- Job: pack one small precision spare so that the buyer sees it unopened, and lock to identical boxes in a column.
- Closed on top by an existing lid, or by the next box. Lid: 29.4 mm bore, 3.6 mm deep; two opposite lugs 7.4 mm wide, inner faces on a 28.5 mm circle, from 0.6 to 1.47 mm above the lid's rim; lug tops slope 2° and tighten clockwise. The underside must offer the same interface.
- Stacked boxes stand square to each other.
- Inside: a foam disc 27 mm across and 12 mm thick, held by a light squeeze. The spare stands 2 mm above the foam.
- Front: flat room for a 20 x 9 mm label.
- Drawer space: 36 mm square, 23 mm high without lid.
- 8,000 a year, handled indoors.

The contents must show and thousands are needed, so the box is injection moulded in clear polystyrene. It is 32 mm square and 20 mm high.

The neck is 28.4 mm across and passes inside the lugs. Two ribs, 29.2 mm across, hook over them by 0.35 mm. Each rib's underside slopes by 2° and ends in a stop, where lug and rib wedge by 0.02 mm with the boxes square.

The lugs underneath stand 0.45 mm into a recess of 14.7 mm radius. Stripping them off a core would force the wall out by 0.45 mm at each lug and could crack the brittle polystyrene, so a slide forms each lug's top through a window in the wall.

The well tapers from 26.4 to 25.9 mm and squeezes the foam, whose top lies 2 mm below the rim. Solid corners would be about 8 mm thick and sink, so they are cored from below to a 1.5 mm deck. The outer walls have 0.5° of draft.

The model, in CadQuery:

```python
"""Box."""

from math import radians, tan
import cadquery as cq

BOX_WIDTH = 32
BOX_CORNER = 4
SHOULDER_Z = 17
BOX_HEIGHT = 20
BOX_WALL = 1.1
BOX_EDGE, FLOOR_FILLET = 0.3, 0.5
DRAFT, NECK_DRAFT = 0.5, 1
NECK_D = 28.4
BOX_BORE = 26.4
FLOOR_Z = 6
DECK = 1.5  # over the cored corners
SIDE_WEB = 14.4  # where the round wall runs into a flat side
RECESS_D, RECESS_DEPTH = 29.4, 3.6  # takes the neck of the next box in a stack
SKIRT_D = 31
RIB_PROUD, RIB_TOP, RIB_WIDTH, STOP_WIDTH = 0.4, 19.4, 9, 0.8  # bayonet ribs for the lid or the next box
RAMP_Z, RAMP_ANGLE = 18.45, 2  # a rib's underside, at its middle; it falls toward the stop
CATCH_PROUD, CATCH_Z, CATCH_WIDTH = 0.45, 0.6, RIB_WIDTH - 2 * STOP_WIDTH  # stacking lugs
CATCH_GRIP = 0.02  # at the stop they wedge so far under the ribs
WINDOW_TOP, WINDOW_CORNER = RIB_TOP - SHOULDER_Z + 0.1, 0.2  # a slide forms each lug's top through the wall, as the mould has no lifters


def slope(angle):
    return tan(radians(angle))


def make_rib():
    """The front bayonet rib, with its ramp and its stop."""
    end, stop = RIB_WIDTH / 2, STOP_WIDTH - RIB_WIDTH / 2
    ring = (
        cq.Workplane("XY")
        .circle(NECK_D / 2 + RIB_PROUD)
        .circle(NECK_D / 2 - RIB_PROUD)
        .extrude(BOX_HEIGHT)
    )
    return (
        cq.Workplane("XZ")
        .polyline([(-end, SHOULDER_Z), (stop, SHOULDER_Z), (stop, RAMP_Z + stop * slope(RAMP_ANGLE)),
                   (end, RAMP_Z + end * slope(RAMP_ANGLE)), (end, RIB_TOP), (-end, RIB_TOP)])
        .close()
        .extrude(BOX_WIDTH)
        .intersect(ring)
    )


def make_catch():
    """A pad that centres on the neck of the box below, and meets its stop when the two stand square."""
    outline = (
        cq.Sketch()
        .push([(0, -SKIRT_D / 4)])
        .rect(CATCH_WIDTH, SKIRT_D / 2)
        .reset()
        .circle(SKIRT_D / 2, mode="i")
        .circle(RECESS_D / 2 - CATCH_PROUD, mode="s")
    )
    return (
        cq.Workplane("XY", origin=(0, 0, CATCH_Z))
        .placeSketch(outline)
        .extrude(RECESS_DEPTH - CATCH_Z)
    )


def make_window(depth=BOX_WIDTH):
    """The rib's way through the pad. What is left under its sloping sill is the stacking lug."""
    end, sill = CATCH_WIDTH / 2 + WINDOW_CORNER, RAMP_Z - SHOULDER_Z + CATCH_GRIP
    return (
        cq.Workplane("XZ")
        .polyline([(-end, sill - end * slope(RAMP_ANGLE)), (end, sill + end * slope(RAMP_ANGLE)),
                   (end, WINDOW_TOP), (-end, WINDOW_TOP)])
        .close()
        .extrude(depth)
        .edges("|Y")
        .fillet(WINDOW_CORNER)
    )


foot = BOX_WIDTH - 2 * SHOULDER_Z * slope(DRAFT)
rib, catch, window = make_rib(), make_catch(), make_window()

shoulder = cq.Sketch().rect(BOX_WIDTH, BOX_WIDTH).vertices().fillet(BOX_CORNER).reset()
box = (
    cq.Workplane("XY", origin=(0, 0, SHOULDER_Z))
    .placeSketch(shoulder)
    .extrude(-SHOULDER_Z, taper=DRAFT)
    .faces("<Z")
    .edges()
    .fillet(BOX_EDGE)
)

# neck
box = box.faces(">Z").workplane().circle(NECK_D / 2).extrude(BOX_HEIGHT - SHOULDER_Z, taper=NECK_DRAFT)

# well
box = box.faces(">Z").workplane().circle(BOX_BORE / 2).cutBlind(FLOOR_Z - BOX_HEIGHT, taper=NECK_DRAFT)
box = box.faces(">Z").edges().fillet(BOX_EDGE)

# stacking recess
box = (
    box.copyWorkplane(cq.Workplane("XY"))
    .circle(RECESS_D / 2)
    .cutBlind(RECESS_DEPTH, taper=DRAFT)
    .edges("%CIRCLE")
    .filter(lambda e: RECESS_DEPTH - 1 < e.Center().z < FLOOR_Z + 1)
    .fillet(FLOOR_FILLET)
)

# cored corners
cores = (
    cq.Sketch()
    .rect(foot - 2 * BOX_WALL, foot - 2 * BOX_WALL)
    .vertices()
    .fillet(BOX_CORNER - BOX_WALL)
    .reset()
    .circle(SKIRT_D / 2, mode="s")
    .rect(SIDE_WEB, BOX_WIDTH, mode="s")
    .rect(BOX_WIDTH, SIDE_WEB, mode="s")
)
box = (
    box.copyWorkplane(cq.Workplane("XY"))
    .placeSketch(cores)
    .cutBlind(SHOULDER_Z - DECK, taper=DRAFT)
)

for turn in (0, 180):
    box = (
        box.union(rib.rotate((0, 0, 0), (0, 0, 1), turn))
        .union(catch.rotate((0, 0, 0), (0, 0, 1), turn))
        .cut(window.rotate((0, 0, 0), (0, 0, 1), turn))
    )

result = box
```
